At the top of its lift, a prize crane's hanging rod pushes this block up 6 mm in a sheet steel guide, 18.6 mm wide and 16.6 mm deep inside with 1 mm bend radii, and the block works a switch. Below the plate that carries the guide, the guide's back wall ends at 36 mm and leaves the back open from there down, a 3 mm pin in each side wall's slot rests at 28.5 mm and limits the travel, a spring 10 mm across ends at 24 mm and presses with up to 3.5 N, and the switch's nose touches at 42 mm, 8 mm behind the cord's axis; it needs 1 mm of push and can be set 1 mm either way. A 14 mm ring pushes up from below with as much as 40 N, a wire link 6.4 mm wide rises through the middle on the cord, the space is free down to 55 mm, and 300 a year run unlubricated.

The block has to slide dry, so I mill it from acetal, 18 × 16 mm, with 0.3 mm of play on each side. Its upright corners are chamfered 0.8 mm to clear the guide's bends.

A 7.5 mm bore lets the link pass. Its lower mouth opens to 9.5 mm to lead the link in, and that still leaves the 14 mm ring a flat to push on. The spring sits in a pocket 10.6 mm wide and 3 mm deep at the top.

The pins go into blind holes 4.2 mm deep, which end 1 mm short of the bore. At 40 N each carries 20 N on 3 × 4.2 mm, a mean of 1.6 MPa. The pin's overhang raises that several times at the hole's mouth, which acetal still stands.

The cam stands 2.5 mm out from the back, below the switch's nose at rest, and its slope slides under the nose as the block rises. The height beyond the 1 mm that the switch needs covers its setting range. The block is 28 mm long, because it reaches from the spring down past the nose to the cam.

The part in build123d (millimetres):

```python
"""Stop block."""

import math
from build123d import *

SHEET = 1.5
LEAD = 0.3  # lead-in of a bore
BLOCK_W = 18
BLOCK_D = 16
BLOCK_Z = (-49, -21)
BLOCK_BORE, BLOCK_CHAMFER = 7.5, 0.8  # the link passes up the bore, and the chamfers clear the guide's bends
CAM_H, CAM_Z = 2.5, (-46, -42.5)
BLOCK_POCKET_D = 10.6
BLOCK_POCKET_H = 3
STOP_PIN_D = 3
STOP_PIN_Z = -28.5
STOP_PIN_IN = 4.8


def level(z):
    """Sketch plane (x, y) that faces up."""
    return Plane.XY.offset(z)


def under(z):
    """Sketch plane (x, -y) that faces down."""
    return Plane((0, 0, z), (1, 0, 0), (0, 0, -1))


def side(x):
    """Sketch plane (y, z) that faces right."""
    return Plane.YZ.offset(x)


def outline(plane, corners):
    """A sketch through corners (u, v), or (u, v, radius) where one is rounded."""
    if sum(a[0] * b[1] - a[1] * b[0] for a, b in zip(corners, corners[1:] + corners[:1])) < 0:
        corners = corners[::-1]
    turns = []
    for before, corner, after in zip(corners[-1:] + corners, corners, corners[1:] + corners[:1]):
        at, radius = Vector(corner[:2]), sum(corner[2:])
        a, b = (Vector(before[:2]) - at).normalized(), (Vector(after[:2]) - at).normalized()
        half = math.radians(a.get_angle(b)) / 2
        run = radius / math.tan(half)
        turns.append((at + a * run, at + (a + b).normalized() * radius * (1 / math.sin(half) - 1), at + b * run) if radius else (at, at, at))
    edges = []
    for (start, middle, end), following in zip(turns, turns[1:] + turns[:1]):
        if (end - start).length > 1e-6:
            edges.append(Edge.make_three_point_arc(start, middle, end))
        if (following[0] - end).length > 1e-6:
            edges.append(Edge.make_line(end, following[0]))
    return plane * Face(Wire(edges))


def holes(plane, points, d, depth=SHEET, point=False):
    """Holes from a face inward; point leaves the drill's cone."""
    tip = d / 2 / math.tan(math.radians(59)) if point else 0
    sunk(plane, points, [(d / 2, 0), (d / 2, depth), (0, depth + tip)])


def sunk(plane, points, profile):
    """Stepped or countersunk holes from a face inward, by their (radius, depth) profile."""
    tool = Solid.revolve(outline(Plane.XZ, [(0, 0), *[(r, -depth) for r, depth in profile]]), 360, Axis.Z)
    add([plane.location * Location(at) * tool for at in points], mode=Mode.SUBTRACT)


def mouths(plane, points, d):
    """Lead-in chamfers on bores."""
    sunk(plane, points, [(d / 2 + LEAD, 0), (d / 2, LEAD), (0, LEAD)])


BLOCK_MOUTH_D, STOP_PIN_DEPTH = BLOCK_BORE + 2, BLOCK_W / 2 - STOP_PIN_IN
BLOCK = [(-BLOCK_D / 2, BLOCK_Z[0], 1), (BLOCK_D / 2 + CAM_H, BLOCK_Z[0], 1), (BLOCK_D / 2 + CAM_H, CAM_Z[0], 1), (BLOCK_D / 2, CAM_Z[1], 4),
         (BLOCK_D / 2, BLOCK_Z[1], 1), (-BLOCK_D / 2, BLOCK_Z[1], 1)]

low, top = BLOCK_Z
with BuildPart() as part:
    extrude(outline(side(-BLOCK_W / 2), BLOCK), BLOCK_W)
    chamfer([edge for face in part.faces().filter_by(Axis.X) for edge in face.edges()], BLOCK_CHAMFER)
    holes(level(top), [(0, 0)], BLOCK_POCKET_D, BLOCK_POCKET_H)
    holes(level(top), [(0, 0)], BLOCK_BORE, top - low)
    sunk(under(low), [(0, 0)], [(BLOCK_MOUTH_D / 2, 0), (0, BLOCK_MOUTH_D / 2)])
    for way in (-1, 1):
        cheek = Plane((way * BLOCK_W / 2, 0, STOP_PIN_Z), z_dir=(way, 0, 0))
        holes(cheek, [(0, 0)], STOP_PIN_D, STOP_PIN_DEPTH)
        mouths(cheek, [(0, 0)], STOP_PIN_D)

result = part.part
```
